A push button on an artificial leg frees the shin to turn sideways. It must not be pressed by a chair edge or a knock, and this surround guards it.

- Sits on a round aluminium housing of 24.5 mm radius. The button points straight out from the housing's axis.
- Button: an oval 14 mm round the housing by 5.6 mm along it. At rest its face is 28.8 mm from the axis. It moves in by 3 mm and frees the shin only in the last 0.3 mm of that travel.
- Along the housing, the edge of an 8 mm screw hole lies 9 mm to one side of the button's centre, and the housing ends 9.9 mm to the other.
- A fingertip must still be able to press the button home.
- Outdoors, in sun and rain; 1,500 a year.

The guard works by height. Its face lies 27.3 mm from the housing's axis, so the button stands 1.5 mm proud at rest and has to go more than 1 mm below the face before the shin is free. A flat edge stops at the face, while a fingertip presses in further.

ASA stands up to sun and rain, and at 1,500 a year a small mould pays. The outside leans 3° and the opening 1.5° for release, and the outer edges are rounded by 0.8 mm.

The opening leaves 0.4 mm round the button at the face. The rim outside is an oval of 19.6 by 11.2 mm, which stays 3 mm clear of the screw hole. Its back is hollowed to the housing's radius, so it beds all round for bonding. It is 2.8 mm thick in the middle and nearly 5 mm at the ends.

CAD program (CadQuery, mm):

```python
"""Button bezel. Z runs along the housing's axis and the button points to -Y. Z = 0 lies 38.8 mm from the button's centre, on the screw hole's side."""

import cadquery as cq

ROTATOR_R = 24.5
ROTATOR_TOP = 48.7
BUTTON_W = 14
BUTTON_H = 5.6
BUTTON_Z = 38.8
BUTTON_WELL = 22.4
BEZEL_W, BEZEL_FACE = 2.8, 27.3  # the button frees the shin only below the bezel's face

bezel = (
    cq.Workplane("XZ", origin=(0, -BUTTON_WELL, BUTTON_Z))
    .slot2D(BUTTON_W + 2 * BEZEL_W, BUTTON_H + 2 * BEZEL_W)
    .extrude(BEZEL_FACE - BUTTON_WELL, taper=3)
    .faces("<Y")
    .edges()
    .fillet(0.8)
)
opening = (
    cq.Workplane("ZX", origin=(0, -BEZEL_FACE, BUTTON_Z))
    .slot2D(BUTTON_W + 2 * 0.4, BUTTON_H + 2 * 0.4, 90)
    .extrude(BEZEL_FACE - BUTTON_WELL, taper=1.5)
)
rotator = cq.Workplane("XY").circle(ROTATOR_R + 0.03).extrude(2 * ROTATOR_TOP, both=True)

result = bezel.cut(opening).cut(rotator)
```
